Each arm of a six-rotor spraying drone is a level 30 mm tube gripped at its root between two halves, and this piece is the upper half of that 50 mm long grip. Measured from the tube's axis at the grip's middle, the lower half ends 0.5 mm below the axis and has M3 threads at ±20 mm along and ±19 mm across for 30 mm clamp screws from above; a flat 2 mm plate lies 23 mm above the axis, with 6.4 mm holes round the clamp screws' 5.5 mm heads and M3 x 10 screws coming down at ±7 mm along and ±19 mm across. Full thrust brings 85 N upward and 47.5 N·m of bending into the grip, which sits in a splash-proof bay; 1,200 are needed a year.

The section is the same along the whole grip, so at 1,200 a year I extrude it in 6063-T6, saw it to 50 mm and drill it in a jig.

- **Grip:** a 2 mm wall follows the tube. The piece stops 0.5 mm above the axis, which leaves 1 mm to the lower half, so the screws close on the tube and not on each other.
- **Columns:** one on each side, 6.4 mm wide, gives the 5.5 mm screw heads a full seat and reaches the plate.
- **Rib:** a 7 mm rib joins the tube's crown to the plate between the columns.
- **Screws:** if the clamp screws alone took the bending, 47.5 N·m over their 40 mm spacing would be 1.2 kN a pair, or 0.6 kN each, about 120 MPa in an M3.
- **Plate threads:** M3, 10 mm deep; the screws use 8 mm.

The part in OpenSCAD (millimetres):

```openscad
// Upper saddle.

$fn = 96;

ARM_D = 30;
M3_CLEAR = 3.4;
PLATE_GAP = 46;
CLAMP_L = 50;
CLAMP_W = 44;
CLAMP_WALL = 2;
CLAMP_COLUMN = 6.4;
CLAMP_GAP = 1;
CLAMP_BOLTS = corners(20, 19);
SADDLE_HOLES = corners(7, 19);
SADDLE_THREAD = 10;
DOWEL_RIB = 7;
eps = 0.01;

function corners(x, y, x0 = 0, y0 = 0) =
    [[x0 - x, y0 - y], [x0 + x, y0 - y], [x0 + x, y0 + y], [x0 - x, y0 + y]];

module saddle_profile() {
    intersection() {
        difference() {
            union() {
                circle(d = ARM_D + 2 * CLAMP_WALL);
                for (side = [-1, 1])
                    translate([side * (CLAMP_W - CLAMP_COLUMN) / 2, 0])
                        square([CLAMP_COLUMN, PLATE_GAP], center = true);
                square([CLAMP_W, ARM_D * 0.7], center = true);
                square([DOWEL_RIB, PLATE_GAP], center = true);
            }
            circle(d = ARM_D);
        }
        translate([-CLAMP_W, CLAMP_GAP / 2])
            square([2 * CLAMP_W, PLATE_GAP]);
    }
}

// Half of a root clamp: an extruded saddle with a column on either side and a rib between them.
module saddle(hole) {
    difference() {
        rotate([90, 0, 90])
            linear_extrude(CLAMP_L, center = true)
                saddle_profile();
        for (p = CLAMP_BOLTS)
            translate(p)
                cylinder(d = hole, h = PLATE_GAP);
    }
}

difference() {
    saddle(M3_CLEAR);
    for (p = SADDLE_HOLES)
        translate([p.x, p.y, PLATE_GAP / 2 - SADDLE_THREAD])
            cylinder(d = 3, h = SADDLE_THREAD + eps);
}
```
